A shower's temperature drum is stopped by a steel pin from turning hotter than 38 °C. Pressing this button moves the pin aside, so a finger must find it by touch and push it fully home.

All radii are from the drum's axis. The button slides in a radial Ø6 bore that opens at the drum's surface, radius 23.5, and is closed at 6.5. A spring, Ø5.5 and 9 mm long as fitted, sits on the bore's floor and pushes the button outward with 6 to 13 N.

The pin is a Ø3 grooved pin, half its length grooved, and is pressed in across the button, parallel to the drum's axis. It runs in a slot of the drum: centre at 18.5 when released, 15 when pressed. The slot takes the stop loads and keeps the button in.

Spray and soap reach it; it sits among polished metal parts. We make 3,000 valves a year, with one button each.

It is a plain plunger, turned from C360 brass bar, cross drilled, polished and plated. At Ø5.85 it has 0.15 mm of play in its bore, so that it slides freely when wet.

The spring fixes its back at radius 15.5. With a length of 13 mm the tip stands at 28.5, which is 5 mm proud of the drum. Pressed by 3.5 mm, it still stands out 1.5 mm, so the finger doesn't meet the drum before the pin has moved its full way. Released, it is guided over 8 mm of bore.

The Ø3 hole for the pin goes straight across, 3 mm from the back. That puts the pin at 18.5 and leaves 1.5 mm of brass behind the hole and 1.4 mm on either side, enough for the press fit because the slot carries the stop loads. The outer edge is rounded by 0.5 mm for the finger.

The model, in OpenSCAD:

```openscad
// Button, with its back at z = 0 and its tip towards +Z. The drum's axis lies 15.5 mm behind the back.

$fn = 96;

EDGE_R = 0.5;  // on the edge of the tip
BUTTON_HOLE = 6;
BUTTON_L = 13;
BUTTON_TIP = 28.5;
BUTTON_D = BUTTON_HOLE - 0.15;
CATCH_D = 3;
CATCH_R = 18.5;

module button() {
    rotate_extrude()
        polygon(concat(
            [[0, 0], [BUTTON_D / 2, 0]],
            [for (i = [0 : 24]) let (a = i * 90 / 24)
                [BUTTON_D / 2 - EDGE_R + EDGE_R * cos(a),
                 BUTTON_L - EDGE_R + EDGE_R * sin(a)]],
            [[0, BUTTON_L]]
        ));
}

module catch_hole() {
    translate([0, 0, CATCH_R - BUTTON_TIP + BUTTON_L])
        rotate([0, 90, 0])
            cylinder(d = CATCH_D, h = 2 * BUTTON_D, center = true);
}

difference() {
    button();
    catch_hole();
}
```
